Two pinions in a robot's wrist drive need support at their far ends, and their gear room needs a front wall that also centres the next reducer. Datum: the arm's axis and the floor of the recess that your part sits in.

- The recess, in a cast aluminium housing, is 232 mm across and 19.8 mm deep.
- The pinion axes lie 82 mm above and below the centre. Each ends in a 6002 bearing (32 mm outside, 9 mm wide) that starts at the recess floor and must be free to shift 0.3 mm endwise. Its load is 1.1 kN.
- The reducer has a spigot of 150 mm diameter, 4 mm long. Its input, 46 mm across, passes through the centre.
- Sixteen M8 screws on a 216 mm circle, the first 11.25° from the upper pinion, clamp reducer and part to the housing. The joint passes 3,060 N m.

Oil inside. 3,000 a year.

The part sets the distance between the pinions and everything on the arm's axis, so position matters more than strength. I cast it in A356, like the housing, so that both grow alike when the oil warms up.

It is a disc of 231 mm diameter and 20 mm thickness. It stands 0.2 mm proud of the recess, so the sixteen screws clamp it firmly. The rear has two pockets for the bearings, 9.3 mm deep and 0.01 mm over size, which give the endwise play. The front has a 150 mm seat, 5 mm deep. Where seat and pocket overlap, at least 4.7 mm of metal remains, so the pockets stay blind and hold their oil.

Two 10 mm dowels, 92 mm out and square to the pinions, locate it. Their holes are reamed with the housing clamped on, because the recess has half a millimetre of play all round. Two plugs, which fit the housing's pinion seats and the pockets, line the part up first. The central hole, about 101 mm, stays as cast. The faces are milled, and the outside is painted with the faces and fits masked. Both faces get liquid gasket on assembly, which keeps the oil in.

The model, in build123d:

```python
"""Bearing plate. Shuts the housing's gear room, and carries the far end of both pinions.

x runs forward on the arm's axis and z points up; the floor of the recess is at x = 831.
"""

import math
from collections import namedtuple
from functools import cache
from build123d import *

LEAD = 0.5
SEAT_GRIP = 0.005
CLOSE_PLAY = 0.005
CLEAR = {3: 3.4, 4: 4.5, 5: 5.5, 6: 6.6, 8: 9, 10: 11, 12: 13.5, 16: 17.5, 20: 22, 24: 26}
Compact = namedtuple("Compact", "case_r case_l bolt_r bolts seat spigot_r hub_r length out_r out_screw shaft stub shoulder bore ratio rated")
A4_REDUCER = Compact(120, 75, 108, 16, 37, 75, 94, 104, 80, 10, 40, 43, 24, 15, 39, 1600)
COMPACT_SEAT = 5
SHAFT_OFFSET = 82
ROOT_FRONT = 851
ROOT_FACE = 831
BEARING_PLATE_R = 115.5
ROOT_PINS = [(-92, 0), (92, 0)]
BEARINGS = {"6002": (15, 32, 9, 21.2), "6004": (20, 42, 12, 27), "6005": (25, 47, 12, 32), "6202": (15, 35, 11, 21.4), "61910": (50, 72, 12, 57), "5007": (35, 62, 36, 45), "5009": (45, 75, 40, 57)}  # ISO 15: bore, outside, width, inner ring
ADD, CUT = Mode.ADD, Mode.SUBTRACT
X = Vector(1, 0, 0)
Z = Vector(0, 0, 1)
Drilling = namedtuple("Drilling", "at along d depth thread tapped seat ream pitch", defaults=(0, 0, None, False, 0))


def on_x(y=0, z=0):
    return Plane((0, y, z), Z, X)


def polar(r, angle):
    return r * math.cos(math.radians(angle)), r * math.sin(math.radians(angle))


def circle_of(at, r, count, z, first=0.5):
    return [at.from_local_coords((*polar(r, (k + first) * 360 / count), z)) for k in range(count)]


def corners(profile):
    """Each corner of a closed profile as one point, the two ends of its chamfer, or three points of its arc."""
    points, out = [Vector(*p[:2]) for p in profile], []
    for k, p in enumerate(points):
        size = profile[k][2] if len(profile[k]) > 2 else 0
        a, b = (points[k - 1] - p).normalized(), (points[(k + 1) % len(points)] - p).normalized()
        if size >= 0:
            out.append([p + a * size, p + b * size] if size else [p])
        else:
            half = math.radians(a.get_angle(b)) / 2
            out.append([p - a * size / math.tan(half), p - (a + b).normalized() * size * (1 / math.sin(half) - 1), p - b * size / math.tan(half)])
    return out


def sketch(profile, at=Plane.XY):
    turns = corners(profile)
    with BuildSketch(at) as face:
        with BuildLine():
            for before, corner in zip(turns[-1:] + turns, turns):
                Line(before[-1], corner[0])
                if len(corner) > 1:
                    (Line if len(corner) == 2 else ThreePointArc)(*corner)
        make_face()
    return face.sketch


def oblong(u0, u1, v0, v1, r=0):
    return [(u0, v0, -r), (u1, v0, -r), (u1, v1, -r), (u0, v1, -r)]


def turn(profile, at=Plane.XY, mode=ADD):
    revolve(sketch(profile, Plane(at.origin, at.x_dir, -at.y_dir)), Axis(at.origin, at.z_dir), mode=mode)


def disc(r, start, end, at=Plane.XY, mode=ADD, bore=0):
    turn(oblong(bore, r, start, end), at, mode)


def clearance(at, along, size, length, seat=None):
    return Drilling(Vector(at), Vector(along), CLEAR[size], length + 1, seat=seat)


def reamed(at, along, d, depth):
    return Drilling(Vector(at), Vector(along), d, depth, ream=True)


def drill_size(h):
    return round(h.d) - (0.2 if h.d < 13 else 0.5) if h.ream else h.d


def drill(holes):
    """Cuts holes with their drill points, threads at the major diameter, and seats (diameter, height above the mouth)."""
    cutters = []
    for h in holes:
        r, tip = h.d / 2, drill_size(h) / 2
        wall = [(h.thread / 2, 0), (h.thread / 2, h.tapped), (r, h.tapped)] if h.thread else [(r, 0)]
        mouth = [(0, -h.seat[1]), (h.seat[0] / 2, -h.seat[1]), (h.seat[0] / 2, 0)] if h.seat else [(0, 0)]
        cutters.append(Plane(h.at, z_dir=h.along).location * turned((*mouth, *wall, (r, h.depth), *[(tip, h.depth)] * h.ream, (0, h.depth + 0.6 * tip))))
    add(cutters, mode=CUT)


@cache
def turned(profile):
    with BuildPart() as part:
        turn(profile)
    return part.part


def bearing_seat(size, grip=SEAT_GRIP):
    return BEARINGS[size][1] / 2 - grip


def floating_seat(size):
    return bearing_seat(size, -CLOSE_PLAY)


def seat(r, face, depth, at):
    """A bored seat with its lead-in; depth has the sign of the way in."""
    way = math.copysign(1, depth)
    turn([(0, face - way), (r + LEAD, face - way), (r + LEAD, face), (r, face + way * LEAD), (r, face + depth), (0, face + depth)], at, CUT)


WRIST_BOLTS = circle_of(on_x(), A4_REDUCER.bolt_r, A4_REDUCER.bolts, 0)
PINION_AXES = [on_x(0, s * SHAFT_OFFSET) for s in (1, -1)]
BEARING_PLATE_HOLES = [*(clearance(p + X * ROOT_FACE, X, 8, ROOT_FRONT - ROOT_FACE) for p in WRIST_BOLTS), *(reamed((ROOT_FACE, *p), X, 10.02, ROOT_FRONT - ROOT_FACE + 1) for p in ROOT_PINS)]
OUTBOARD_SEAT, PLATE_BORE_R = BEARINGS["6002"][2] + 0.3, 50


@cache
def bearing_plate_form():
    with BuildPart() as form:
        turn([(PLATE_BORE_R + 1, ROOT_FACE - 2), (BEARING_PLATE_R + 2, ROOT_FACE - 2), (BEARING_PLATE_R + 3, ROOT_FRONT + 2), (PLATE_BORE_R, ROOT_FRONT + 2)], on_x())
    return form.part


with BuildPart() as plate:
    add(bearing_plate_form())
    turn([(0, ROOT_FACE), (BEARING_PLATE_R, ROOT_FACE, 1), (BEARING_PLATE_R, ROOT_FRONT, 1), (0, ROOT_FRONT)], on_x(), Mode.INTERSECT)
    seat(A4_REDUCER.spigot_r, ROOT_FRONT, -COMPACT_SEAT, on_x())
    for at in PINION_AXES:
        seat(floating_seat("6002"), ROOT_FACE, OUTBOARD_SEAT, at)
        disc(12.5, ROOT_FACE, ROOT_FACE + OUTBOARD_SEAT + 1, at, CUT)
    drill(BEARING_PLATE_HOLES)

result = plate.part
```
